Rear moulding of a data jack, in which eight wires are punched onto forked blades. Depths run rearward from its joint with the housing, positions from the centre.

- Housing: 16.6 x 20 mm; two side arms 8.3 high, 14.2 apart inside, ending at depth 2.7; barbs 0.4 deep, faces at 1.7.
- Board: 14.0 x 16.4, centred 0.5 low, rear face at 0.6; keep it pressed forward.
- Solder tails: to depth 1.2, within ±4 across, heights 3.5 to 5.3.
- Blades: 2.4 x 0.4, tips at 9.4, at ±2.6 and ±5.8 across, ±6.5 high.
- Wires: insulation 0.9 to 1.3; axis at depth 6.9 to 7.2. A 110 tool trims them outside each row.
- Cover: seats at depth 11.1; skirts 8.75 from centre, with domes of 1.8 radius at depth 7.0, reaching in to 8.32. The skirts end at depth 5.8, notched 1.8 wide at each slot from there to 6.8. Inner walls 4.4 from centre, with a rib 1.1 wide at each slot, reaching out to 5.0.
- V-0, 2,000,000 a year.

Punch blows on thin walls call for a tough plastic: PC V0, injection moulded.

Two rows of five towers stand on a 2.6 mm base. The slots between them open 2.2 mm wide, then narrow from 0.9 to 0.8 mm, so even 0.9 mm insulation is pinched. Their floor at 6.5 mm sets the wire's depth. Outside each slot an anvil stands out 0.5 mm for the tool's cutter.

Blade pockets open toward the board with a 1.2 mm funnel and close to 0.52 mm at the wire, where the blade needs support. The middle towers are cored to avoid thick sections. A recess 1.4 mm deep clears the solder tails.

Four crush ribs reach 0.03 mm past the board's nominal face. They give way to a thick board, but alone they leave a nominal or thin one slightly loose: with the catches' end play, a nominal one can shift up to 0.06 mm and one 10% thin 0.19 mm. So a self-adhesive pad of soft V-0 silicone foam, 10 x 6 mm and 1.5 mm thick, is stuck in the recess before the block is snapped on. It is centred on the board, which leaves 1 mm to the solder tails above it. The gap there is 0.64 to 1.02 mm, so the pad is always squeezed by at least 1.5 - 1.02 = 0.48 mm and keeps the board pressed forward. The pad is bought cut to size; the program builds the moulding alone. On each side a ramped catch passes the housing's barb, with about 0.06 mm of end play. Each middle tower has a lead-in and a dimple for the cover's dome.

The part in CadQuery (millimetres):

```python
"""IDC block."""

from math import radians, tan
import cadquery as cq

DRAFT = 0.5
WALL = 1.0
PLAY = 0.05
FIT = 0.2
NIP = 0.03  # by which a piece is drawn into what it grips
BODY_W, BODY_H, BODY_R, SEAM = 16.6, 20.0, 1.0, 18.0
ARM_H = 8.3
BARB = 0.4
BARB_AT = 19.7
BARB_LEAD = 0.7
WEDGE = 0.1
BAY_W = 14.2
BAY_H = 16.6
BAY_Y = -0.5
BOARD_AT = 17.0
SEAT = 0.8
BOARD_T = 1.6
BASE_T, ROW_Y, ROW_T, TOWER_TOP = 2.6, 6.5, 4.4, 11.1
SLOT_X = [-5.8, -2.6, 2.6, 5.8]
SLOT_W, SLOT_FLOOR, LEAD_W, LEAD_L = 0.9, 6.5, 2.2, 1.0
GROOVE_W, GROOVE_D, ANVIL_H, PAD_W = 1.4, 0.8, 0.5, 2.6
DIMPLE_R, DIMPLE_D, DIMPLE_AT, RAMP = 1.8, 0.35, 7.0, 7
POCKET_W, POCKET_T, POCKET_MOUTH, POCKET_L = 2.6, 0.52, 1.2, 9.6
RECESS_W, RECESS_D, CORING_W, CORING_H, CORING_L = 11.4, 1.4, 1.2, 2.2, 8.0
CRUSH_W, CRUSH_L, CRUSH_X = 0.4, 2.0, 4.2
SKIRT_L = 5.3
BOARD_END = BOARD_AT + BOARD_T
BOARD_ROOM = BOARD_END - SEAM + FIT
ROW_OUT = ROW_Y + ROW_T / 2
DIMPLE_Y = ROW_OUT - DIMPLE_D + DIMPLE_R
COLUMNS = [(x, 0) for x in SLOT_X]
SLOTS = [(x, y) for y in (ROW_Y, -ROW_Y) for x in SLOT_X]
SLOPE = tan(radians(DRAFT))


def rearward(depth):
    return cq.Workplane("XY", origin=(0, 0, depth))


def forward(depth):
    return cq.Workplane(cq.Plane(origin=(0, 0, depth), xDir=(-1, 0, 0), normal=(0, 0, -1)))


def both_sides(half):
    """The corners of an outline that is symmetric about its y axis."""
    return half + [(-x, y) for x, y in half[::-1]]


def block_pockets():
    """What is cored from the board's side: pockets that lead the blades in and hold them at the wire, the middle towers, and room for tails and board."""
    tip = POCKET_T / 2 - (POCKET_L - SLOT_FLOOR) * SLOPE
    blades = (
        cq.Workplane("YZ", origin=(0, ROW_Y, 0))
        .polyline(both_sides([(POCKET_MOUTH / 2, 0), (POCKET_T / 2, SLOT_FLOOR), (tip, POCKET_L)]))
        .close()
        .extrude(BODY_W / 2, both=True)
        .mirror("XZ", union=True)
    )
    columns = cq.Workplane("XY").pushPoints(COLUMNS).rect(POCKET_W, BODY_H).extrude(POCKET_L, taper=DRAFT)
    corings = (
        cq.Workplane("XY")
        .pushPoints([(0, ROW_Y), (0, -ROW_Y)])
        .rect(CORING_W, CORING_H)
        .extrude(CORING_L, taper=DRAFT)
    )
    # the recess also takes the foam pad, a separate piece, that keeps the board pressed forward
    recess = cq.Workplane("XY").rect(RECESS_W, 2 * ROW_Y).extrude(RECESS_D)
    bay = cq.Workplane("XY").center(0, BAY_Y).rect(BAY_W, BAY_H).extrude(BOARD_ROOM)
    return blades.intersect(columns).union(corings).union(recess).union(bay)


# base, with a seat and a catch for each of the housing's arms; the barbs drop in behind the catches before the seam shuts
seat, catch = BAY_W / 2 - PLAY, BARB_AT - SEAM - PLAY
seat_x = (seat + BODY_W / 2) / 2
block = cq.Workplane("XY").rect(BODY_W, BODY_H).extrude(BASE_T).edges("|Z").fillet(BODY_R)
block = block.cut(
    cq.Workplane("XY")
    .pushPoints([(seat_x, 0), (-seat_x, 0)])
    .rect(BODY_W / 2 - seat, ARM_H + FIT)
    .extrude(BASE_T)
)
block = block.union(
    cq.Workplane("XZ")
    .polyline([(seat, BOARD_ROOM), (seat + BARB, BOARD_ROOM + BARB_LEAD), (seat + BARB, catch - WEDGE), (seat, catch)])
    .close()
    .extrude((ARM_H + FIT) / 2, both=True)
    .mirror("YZ", union=True)
)

# two rows of towers, grooved at each wire slot; outside each slot stands an anvil for the tool's cutter
rows = (
    cq.Sketch()
    .push([(0, ROW_Y), (0, -ROW_Y)])
    .rect(BODY_W, ROW_T)
    .reset()
    .push([(x, y + side * ROW_T / 2) for x, y in SLOTS for side in (-1, 1)])
    .rect(GROOVE_W, 2 * GROOVE_D, mode="s")
    .reset()
)
block = block.union(rearward(BASE_T).placeSketch(rows).extrude(TOWER_TOP - BASE_T, taper=DRAFT))
anvil_y = ROW_OUT + (ANVIL_H - WALL) / 2
for places, width, top in ((COLUMNS, GROOVE_W + FIT, SLOT_FLOOR), ([(0, 0)], PAD_W, TOWER_TOP - SKIRT_L - FIT)):
    block = block.union(
        rearward(BASE_T)
        .pushPoints([(x, y) for x, _ in places for y in (-anvil_y, anvil_y)])
        .rect(width, ANVIL_H + WALL)
        .extrude(top - BASE_T, taper=DRAFT)
    )

# the slots narrow to pinch the insulation
for x in SLOT_X:
    block = block.cut(
        cq.Workplane("XZ", origin=(x, 0, 0))
        .polyline(both_sides([(SLOT_W / 2 - PLAY, SLOT_FLOOR), (SLOT_W / 2, TOWER_TOP - LEAD_L), (LEAD_W / 2, TOWER_TOP)]))
        .close()
        .extrude(BODY_H / 2, both=True)
    )

# a lead-in and a dimple for the cap's detent on each middle tower
lead_in = (
    cq.Workplane("XY")
    .cylinder(2 * (TOWER_TOP - DIMPLE_AT), DIMPLE_R)
    .rotate((0, 0, 0), (1, 0, 0), RAMP)
    .translate((0, DIMPLE_Y, TOWER_TOP))
)
block = block.cut(lead_in).cut(lead_in.mirror("XZ"))
for y in (-DIMPLE_Y, DIMPLE_Y):
    block = block.cut(cq.Workplane("XY").sphere(DIMPLE_R).translate((0, y, DIMPLE_AT)))
block = block.cut(block_pockets())

block = block.union(
    forward(BOARD_ROOM)
    .center(0, BAY_Y)
    .rarray(2 * CRUSH_X, BAY_H - SEAT, 2, 2)
    .rect(CRUSH_L, CRUSH_W)
    .extrude(FIT + NIP, taper=30)
)

result = block
```
